This frame carries an incubator's two doors and the mouth of its 180 °C chamber (x from the middle, z from the ground, in mm). The mouth, 491.6 × 666.6 outside and centred at z 497.5, needs 3.2 all round for a gasket; the chamber is held at x ±150, z 146.2 and 848.8, the glass door hinges at x -270, z 267.5 and 727.5 and its catch is fixed at x 271, z 462.5. The outer door's 12 mm magnets close at x ±299, z 109 and 894, and its hinges, on either side at z 136 and 829, pull with 500 N (100×637/73/2 + 130×316/693) on 5 mm tapped plates behind; base below z 105, side panels at x ±309, held by M5 screws at z 482.5 and 890, and top panel at z 904 adjoin, strike, key and switch pass at x 0, z 58.5, x 235, z 44 and x 150, z 75; 2,000 a year.

Magnets must hold on this face, so it is steel: 1.5 mm DC01, punched, bent and powder coated after welding to the base.

The opening of 498 × 673 mm leaves the gasket its 3.2 mm. Beside the gasket, only the chamber's fixing points bridge the gap to the hot metal; their screws pass through 4.5 mm holes.

The uprights beside the opening are 60 mm wide. Flanges 25 mm deep along sides and top stiffen the frame. The face stays flat out to x 306, and the magnets end at x 305, so they lie on flat steel over their whole width.

An M5 screw has under two turns in 1.5 mm of sheet, too few for the hinge's pull. The flanges therefore have plain 5.5 mm holes there, and the tapped plates behind take the thread load. Glass hinges and keeper see far less, and use M4 threads in extruded collars 2.6 mm deep.

The part in build123d (millimetres):

```python
"""Front frame."""

from build123d import *

WIDTH = 620
HEIGHT = 905
UNDERSIDE = 25
SHEET = 1
FRAME_T = 1.5
BASE_T = 2
THIN = 0.8
SIDE = WIDTH / 2
INNER = SIDE - SHEET
FLANGE = 25
COLLAR_H = {3: 1.0, 4: 1.1, 5: 1.3}
DECK_Z = 105
HINGE_Z = (136, 829)
HINGE_PITCH = 40
HINGE_REACH = 20
HINGE_Y = -7
HINGE_SCREWS = [(HINGE_Y + HINGE_REACH, z + s * HINGE_PITCH / 2) for z in HINGE_Z for s in (-1, 1)]
EDGE_SCREWS = [(HINGE_Y + HINGE_REACH, z) for z in (sum(HINGE_Z) / 2, 890)]
STRIKE_T = 3
KEY = (235, 44)
DOOR_SWITCH = (150, 75)
ROOM_W = 490
ROOM_H = 665
ROOM_R = 20
FLOOR = 165
CEILING = FLOOR + ROOM_H
ROOM_Z = FLOOR + ROOM_H / 2
MOUTH_GAP = 4  # from the chamber's inner face to the frame: 0.8 of sheet and the gap of 3.2
MOUNT_PITCH = 300
MOUNT_DROP = 18
MOUNT_SCREWS = [(s * MOUNT_PITCH / 2, z) for z in (FLOOR - THIN - MOUNT_DROP, CEILING + THIN + MOUNT_DROP) for s in (-1, 1)]
CLAMP_X = 226
CLAMPS = [(-CLAMP_X, ROOM_Z - 230), (-CLAMP_X, ROOM_Z + 230), (CLAMP_X, ROOM_Z)]
FORK_X = -270
FORK_PITCH = 24
FORK_SCREWS = [(FORK_X, z + s * FORK_PITCH / 2) for x, z in CLAMPS[:2] for s in (-1, 1)]
KEEPER_X, KEEPER_HOLES = 271, (-28, -42)
KEEPER_SCREWS = [(KEEPER_X, ROOM_Z + z) for z in KEEPER_HOLES]
DOOR_H = 845
DOOR_BOTTOM = HEIGHT - DOOR_H
WAYS = {"+X": (1, 0, 0), "-X": (-1, 0, 0), "+Y": (0, 1, 0), "-Y": (0, -1, 0), "+Z": (0, 0, 1), "-Z": (0, 0, -1)}
ACROSS = {"+X": "+Y", "-X": "-Y", "+Y": "-X", "-Y": "+X", "+Z": "+X", "-Z": "+X"}
UNDER = (Align.CENTER, Align.CENTER, Align.MAX)
CUT = Mode.SUBTRACT


def spot(way, level, place=(0, 0)):
    """A place on a face that looks that way; level is the face's own coordinate, place the other two."""
    origin = list(place)
    origin.insert("XYZ".index(way[1]), level)
    return Location(Plane(tuple(origin), WAYS[ACROSS[way]], WAYS[way]))


def spots(way, level, places):
    return [spot(way, level, place) for place in places]


def both(level, places):
    """The same places on the left and on the right."""
    return spots("-X", -level, places) + spots("+X", level, places)


def holes(where, d, depth=3):
    with Locations(*where):
        Cylinder(d / 2, depth, align=UNDER, mode=CUT)


def window(where, w, h, depth=3):
    with Locations(where):
        Box(w, h, depth, align=UNDER, mode=CUT)


def collars(where, d, t=SHEET):
    """Extruded and tapped holes."""
    with Locations(*where):
        Cylinder((d + t) / 2, t + COLLAR_H[d], align=UNDER)
    holes(where, d, t + COLLAR_H[d])


def bent(axis, points, t, start, end, r=None):
    """Bent sheet along an axis. The metal lies to the left of the points; r is the inside radius."""
    line = [Vector(*point) for point in points]
    normals = [(b - a).normalized().rotate(Axis.Z, 90) for a, b in zip(line, line[1:])]
    pairs = list(zip(normals[:1] + normals, normals + normals[-1:]))
    far = [point + (m + n) * (t / (1 + m.dot(n))) for point, (m, n) in zip(line, pairs)]
    with BuildPart() as sheet:
        with BuildSketch(spot({"X": "+X", "Y": "-Y", "Z": "+Z"}[axis], start)) as section:
            Polygon(*line, *far[::-1], align=None)
            for a, b, (m, n) in list(zip(line, far, pairs))[1:-1]:
                for corner, more in zip((a, b), (t, 0) if m.cross(n).Z > 0 else (0, t)):
                    fillet(section.vertices().sort_by_distance(corner)[0], (r or t) + more)
        extrude(amount=end - start, dir=WAYS["+" + axis])
    return sheet.part


def lock_openings():
    window(spot("-Y", 0, (0, DOOR_BOTTOM - STRIKE_T / 2)), 32, 7, FRAME_T + BASE_T)
    holes(spots("-Y", 0, [KEY, DOOR_SWITCH]), 16, FRAME_T + BASE_T)


top = HEIGHT - SHEET
with BuildPart() as frame:
    add(bent("X", [(FLANGE, top), (0, top), (0, UNDERSIDE)], FRAME_T, 4 - INNER, INNER - 4))
    add(bent("Z", [(-INNER, FLANGE), (-INNER, 0), (INNER, 0), (INNER, FLANGE)], FRAME_T, DECK_Z + 2, top - 4))
    with BuildSketch(Plane.XZ):
        with Locations((0, (UNDERSIDE + DECK_Z) / 2)):
            Rectangle(2 * INNER, DECK_Z - UNDERSIDE)
    extrude(amount=-FRAME_T)
    with BuildSketch(spot("-Y", 0, (0, ROOM_Z))):
        RectangleRounded(ROOM_W + 2 * MOUTH_GAP, ROOM_H + 2 * MOUTH_GAP, ROOM_R + MOUTH_GAP)
    extrude(amount=-FRAME_T, mode=CUT)
    lock_openings()
    holes(spots("-Y", 0, [KEY, DOOR_SWITCH]), 17)
    holes(spots("-Y", 0, MOUNT_SCREWS), 4.5)
    collars(spots("-Y", 0, FORK_SCREWS + KEEPER_SCREWS), 4, FRAME_T)
    collars(both(INNER, EDGE_SCREWS), 5, FRAME_T)
    holes(both(INNER, HINGE_SCREWS), 5.5)

result = frame.part
```
